The tilt of a pedal is held by a spring-loaded pin that the user draws back by 15 mm. Measured forward from the rear face of its guide, the pin passes a 3 mm wall with an 8.5 mm hole, a spring (10.5 mm bore) that pushes it forward from 3 to 37 mm, a second wall from 47 to 50 mm with a 12.5 mm hole, and a 4 mm locking plate at 52 mm with 13.2 mm holes; behind the guide it takes a pull handle and two washers, 6.2 mm thick in all, and an M6 lock nut. A user on the very heel of the pedal puts up to 2,000 N across it, and 40,000 are made a year.

Every step in this pin is a stop or a seat. The 12 mm nose runs in the front wall and the locking plate, and the shoulder behind it takes the spring. The 9.5 mm part fits inside the spring, but can't pass the 8.5 mm hole. It starts at 18 mm, so it meets the wall after exactly 15 mm of pull.

The nose reaches 65 mm. It stands 9 mm beyond the locking plate when home, and clears it by 2 mm when drawn. A 0.8 mm chamfer helps it find the next hole.

The load crosses a short gap between wall and plate: 2,000 N x 5.5 mm bends the nose to 65 MPa.

The diameters fall steadily toward the tail, which suits cold extrusion from wire. At 40,000 a year that saves turning about a third of the bar to chips. The steel is 23MnB4, the M6 thread is rolled, and the pin is zinc plated.

The part in FreeCAD (millimetres):

```python
"""Index pin."""

import FreeCAD as App
import Part
from FreeCAD import Vector

INDEX_STROKE = 15
INDEX_PIN = [(6, -15, 0), (8, 0, 3 + INDEX_STROKE), (9.5, 3 + INDEX_STROKE, 37), (12, 37, 65)]  # d, from, to
INDEX_CHAMFER = 0.8


def stepped(steps, chamfer=0.5):
    """The profile of a shaft from steps (d, from, to), chamfered at both ends."""
    side = [(d / 2, z) for d, *ends in steps for z in ends]
    (r0, z0), (r1, z1) = side[0], side[-1]
    return [(0, z0), (r0 - chamfer, z0), (r0, z0 + chamfer), *side[1:-1], (r1, z1 - chamfer), (r1 - chamfer, z1), (0, z1)]


profile = [Vector(r, 0, z) for r, z in stepped(INDEX_PIN, INDEX_CHAMFER)]

face = Part.Face(Part.makePolygon(profile + profile[:1]))
result = face.revolve(Vector(0, 0, 0), Vector(0, 0, 1), 360)
Part.show(result)
```
